On top of a robot's forearm housing we need a carrier for an equipment box and a conduit guide. Datum: the housing's top face, x forward, z up.

- Housing: M8 threads at x −105 and 60, y ±22. It is up to 158 mm wide below; motors behind it reach z −9, and the plate that carries them z −2.
- Box: 5 kg, 270 × 200, centred at x −95, y 12; its feet, 10 mm high, clear the M8 screw heads below and take M5 screws from inside on 200 × 130.
- Guide tube: along x at y −130, z −31, in two M8 clamps with 38 mm stems at x −190 and 32. A spring pulls it with up to 150 N.
- Conduit clamp: M8, same stem, at x −242, z −93.
- A conduit about 25 mm thick drops past at x −34, y −88.
- Two hoses are tied near x 240, y −102, z −48.

100 a year.

The box wants a flat top and the clamps a flat side, so the carrier is a channel open downward. Laser-cut from 5 mm S235 and bent twice, it needs no welding.

The clamp stems put the side face at y −92, which makes the channel 184 mm wide. Inside it 174 mm remain, 8 mm clear of the housing on each side. The skirts stiffen the long rear overhang above the motors.

Five millimetres also gives the box's M5 screws six turns of thread in the top, so no nuts are needed underneath.

A notch 52 mm wide and 20 deep in the −y edge lets the conduit drop between box and tube. The skirts run forward to x 246 as prongs, and the hoses are tied to one of them. Large windows in the skirts save weight.

CAD program (build123d, mm):

```python
"""Box carrier."""

import math
from typing import NamedTuple
from build123d import *

PITCH = {3: 0.5, 4: 0.7, 5: 0.8, 6: 1, 8: 1.25, 10: 1.5, 12: 1.75, 16: 1.5}  # M16 is the fine thread of plugs and sockets
CLEAR = {3: 3.4, 4: 4.5, 5: 5.5, 6: 6.6, 8: 9, 10: 11, 12: 13.5}  # ISO 273 medium
LEAD = 0.5  # lead-in chamfer
BEND_K = 0.38
CARRIER_Z, CARRIER_HALF, CARRIER_T, CARRIER_X = 334, 92, 5, (-262, 95)
CARRIER_POSTS = (-105, 60)
CARRIER_SKIRT = [(-262, 0), (-262, 116), (-222, 116), (-205, 98), (-115, 98), (-20, 140), (148, 140), (148, 76), (246, 76), (246, 48), (95, 48), (95, 0)]  # x, drop
CARRIER_NOTCH = (-34, 52, 20)  # the thin conduit passes here between box and guide tube: x, width, and depth in the top
CARRIER_WINDOW = [(-112, 76), (-15, 120), (128, 120), (128, 76)]
CASE_AT = (-95, 12)
GUIDE_Z = 303
X, Y, Z = Vector(1, 0, 0), Vector(0, 1, 0), Vector(0, 0, 1)


def facing(origin, normal, x=None):
    """A place whose z looks along normal."""
    normal = Vector(normal).normalized()
    x = Vector(x) if x is not None else Y if abs(normal.X) > 0.9 else X
    return Plane(origin, x - normal * x.dot(normal), normal).location


def spots(face, points):
    return [face * Pos(*p) for p in points]


def corners(face, w, h):
    return spots(face, [(-w / 2, -h / 2), (w / 2, -h / 2), (w / 2, h / 2), (-w / 2, h / 2)])


class Holes(NamedTuple):
    """Equal holes. Each place lies at a mouth and looks out of the metal; spot is a counterbore (diameter, height) above the mouth."""
    at: list
    d: float
    depth: float
    kind: str = "plain"  # or "tapped", "fit" for H7, or "notch" for a 90 degree cone
    through: bool = False
    spot: tuple = ()
    pitch: float = 0


def tapped(at, m, depth, through=False, spot=(), pitch=0):
    return Holes(at, m, depth, "tapped", through, spot, pitch or PITCH[m])


def drill(*sets):
    """Cuts sets of holes in the part that is being built. A blind thread is drilled three pitches deeper, and a fit has a lead-in."""
    cutters = []
    for h in sets:
        r, end = h.d / 2, -h.depth - h.through
        line = [(h.spot[0] / 2, h.spot[1] + 1), (h.spot[0] / 2, 0)] if h.spot else []
        line += {"fit": [(r + LEAD, 0), (r, -LEAD), (r, end)], "notch": [(r + 1, 1), (0.1, 0.1 - r)]}.get(h.kind, [(r, 0), (r, end)])
        if h.kind == "tapped" and not h.through:
            line += [(r - h.pitch / 2, end), (r - h.pitch / 2, end - 3 * h.pitch)]
        if not h.spot and h.kind != "notch":
            line.insert(0, (line[0][0], 0.5))
        cutter = spun([(0, line[0][1]), *line, (0, line[-1][1])])
        cutters += [at * cutter for at in h.at]
    add(cutters, mode=Mode.SUBTRACT)


def outline(points, radius=0):
    """A flat face through corners (x, y) or (x, y, radius of that corner)."""
    face = Face(Wire.make_polygon([p[:2] for p in points]))
    for p in points:
        if r := p[2] if len(p) > 2 else radius:
            face = face.fillet_2d(r, [face.vertices().sort_by_distance((*p[:2], 0))[0]])
    return face if face.normal_at().Z > 0 else -face


def oblong(w, h, radius=0, x=0, y=0):
    return outline([(x - w / 2, y - h / 2), (x + w / 2, y - h / 2), (x + w / 2, y + h / 2), (x - w / 2, y + h / 2)], radius)


def spun(points, at=Location()):
    """A section of (radius, z) or (radius, z, corner radius), revolved about the z of a place."""
    return at * Solid.revolve(Plane.XZ * outline(points), 360, Axis.Z).clean()


def prism(face, start, end, at=Location()):
    return at * Solid.extrude(Pos(0, 0, start) * face, Z * (end - start))


class Bend(NamedTuple):
    """A right-angle bend with an inside radius of one thickness. The flange lies right of start to end, and way 1 folds it up."""
    start: tuple
    end: tuple
    way: int = 1


def allowance(t):
    return math.pi / 2 * t * (1 + BEND_K)


def bend_line(outside, t):
    """Where the bend line lies in the blank, for a flange whose outer face stands at outside."""
    return outside - 2 * t + allowance(t) / 2


def folded(blank, t, bends):
    """A flat blank, extruded and folded along its bends, the outermost first."""
    sheet, half = prism(blank, 0, t), allowance(t) / 2
    for bend in bends:
        along = Vector(bend.end) - Vector(bend.start)
        at, span = facing(bend.start, Z, along), along.length
        hinge = Axis((0, half, 2 * t if bend.way > 0 else -t), -X * bend.way)
        beyond, zone = (prism(oblong(span + more, depth, 0, span / 2, y), -200, 200, at) for more, depth, y in ((800, 500, -250 - half), (0.6, 2 * half, 0)))
        flange = (Pos(0, 2 * half) * at.inverse() * (sheet & beyond).solid()).rotate(hinge, 90)
        knee = Solid.revolve(Plane.XZ.offset(-half) * oblong(span, t, 0, span / 2, t / 2), 90, hinge)
        sheet = (sheet - beyond - zone + [at * knee, at * flange]).solid()
    return sheet


CARRIER_SCREWS = [(x, y) for x in CARRIER_POSTS for y in (-22, 22)]


class Sheet(NamedTuple):
    blank: Face
    thickness: float
    bends: list = []
    holes: dict = {}  # drilled and tapped after bending


def pierce(places, d):
    with Locations(*[(at.position.X, at.position.Y) if isinstance(at, Location) else at for at in places]):
        Circle(d / 2, mode=Mode.SUBTRACT)


def formed(sheet):
    with BuildPart() as piece:
        add(folded(sheet.blank, sheet.thickness, sheet.bends))
        if sheet.holes:
            drill(*sheet.holes.values())
    return piece.part


CASE_FEET = (200, 130)
GUIDE_CLAMPS = [facing((x, -CARRIER_HALF, GUIDE_Z), -Y, Z) for x in (-190, 32)]
RESERVE_CLAMP = facing((-242, -CARRIER_HALF, GUIDE_Z - 62), -Y, Z)


def box_carrier_sheet():
    """A channel, open downward; its blank lies with the top face on z = thickness."""
    t, (x0, x1) = CARRIER_T, CARRIER_X
    line = bend_line(CARRIER_HALF, t)
    flat = lambda points, way: [(x, way * (line + bend_line(drop, t))) for x, drop in points]
    with BuildSketch() as blank:
        add(outline(flat(CARRIER_SKIRT[1:-1], -1) + flat(CARRIER_SKIRT[1:-1], 1)[::-1], 4))
        add([outline(flat(CARRIER_WINDOW, way), 8) for way in (1, -1)], mode=Mode.SUBTRACT)
        x, w, depth = CARRIER_NOTCH
        add(outline([(x + w / 2, depth - CARRIER_HALF, 6), (x - w / 2, depth - CARRIER_HALF, 6), *flat([(x + u, CARRIER_WINDOW[0][1] + 1) for u in (-w / 2, w / 2)], -1)]), mode=Mode.SUBTRACT)
        pierce(CARRIER_SCREWS + flat([(at.position.X, CARRIER_Z + t - at.position.Z) for at in (*GUIDE_CLAMPS, RESERVE_CLAMP)], -1), CLEAR[8])
    return Sheet(blank.face(), t, [Bend((x0, -line), (x1, -line), -1), Bend((x1, line), (x0, line), -1)], {"box threads": tapped(corners(Pos(*CASE_AT, t), *CASE_FEET), 5, t, True)})


with BuildPart() as carrier:
    add(formed(box_carrier_sheet()))
    with Locations((CARRIER_NOTCH[0], -CARRIER_HALF, 0)):
        Box(CARRIER_NOTCH[1], 5 * CARRIER_T, 5 * CARRIER_T, mode=Mode.SUBTRACT)

result = carrier.part
```
